The foot of a leg brace ends in a flat aluminium plate that would slip and clatter on a laboratory floor. It needs a tread.

Datum is the back of the heel, with x forward. The plate's flat underside covers an outline round three circles: radius 42 mm at x = 42, radius 54 mm at x = 188, and radius 40 mm at x = 240, the last 4 mm toward the big toe. Four M4 button heads stand out of the underside at x = 36 and 150, 24 mm to either side. They are 7.6 mm across and 2.2 mm high, and have to stay reachable.

A wearer of 75 kg walks on it, with the whole 736 N on heel or ball in turn. Every millimetre of tread also lifts the wearer, so keep it below 5 mm. Yearly need: three.

The tread must grip, damp the step and stay low, so it is rubber sheet, cut to the outline round the three circles: 280 mm long and 108 mm wide at the ball.

The screw heads set the thickness. They stand out by 2.2 mm, and a 3 mm sheet keeps them 0.8 mm off the floor. A 2 mm sheet would let metal touch the ground. Four 10 mm holes leave 1.2 mm round each head, so that the screws can be turned with the tread in place.

Both faces are flat, which gives nearly the whole outline for glue.

The part in build123d (millimetres):

```python
"""Outsole."""

import math
from build123d import *

SOLE = [(42, 0, 42), (188, 0, 54), (240, 4, 40)]
OUTSOLE_T = 3
WEDGE_SCREWS = [(x, y) for x in (36, 150) for y in (-24, 24)]
CUT = Mode.SUBTRACT
BASE = (Align.CENTER, Align.CENTER, Align.MIN)


def hull(*circles):
    """A face inside the line round circles (x, y, radius), counter-clockwise; a negative radius is a hollow."""
    ways = [math.atan2(b[1] - a[1], b[0] - a[0]) - math.acos((a[2] - b[2]) / math.dist(a[:2], b[:2])) for a, b in zip(circles, circles[1:] + circles[:1])]
    arcs = []
    for k, (x, y, r) in enumerate(circles):
        sweep = (ways[k] - ways[k - 1]) % math.tau - math.tau * (r < 0)
        arcs.append([Vector(x + r * math.cos(ways[k - 1] + sweep * f), y + r * math.sin(ways[k - 1] + sweep * f)) for f in (0, 0.5, 1)])
    return joined(arcs)


def joined(arcs):
    edges = []
    for (start, middle, end), following in zip(arcs, arcs[1:] + arcs[:1]):
        if (end - start).length > 1e-6:
            edges.append(Edge.make_three_point_arc(start, middle, end))
        if (following[0] - end).length > 1e-6:
            edges.append(Edge.make_line(end, following[0]))
    return Face(Wire(edges))


def slab(face, z, mode=Mode.ADD):
    """Extrudes a face between two levels."""
    extrude(face.moved(Pos(0, 0, z[0])), amount=z[1] - z[0], dir=(0, 0, 1), mode=mode)


def rounds(points, d, z, mode=CUT, on=Location()):
    """Holes, or with Mode.ADD bosses, between two levels."""
    with Locations(*[on * Pos(x, y, min(z)) for x, y in points]):
        Cylinder(d / 2, abs(z[1] - z[0]), align=BASE, mode=mode)


def sole_face(side=1):
    heel, ball, toe = [(x, side * y, r) for x, y, r in SOLE]
    return hull(heel, ball, toe, ball)


with BuildPart() as sole:
    slab(sole_face(), (0, OUTSOLE_T))
    rounds(WEDGE_SCREWS, 10, (0, OUTSOLE_T))

result = sole.part
```
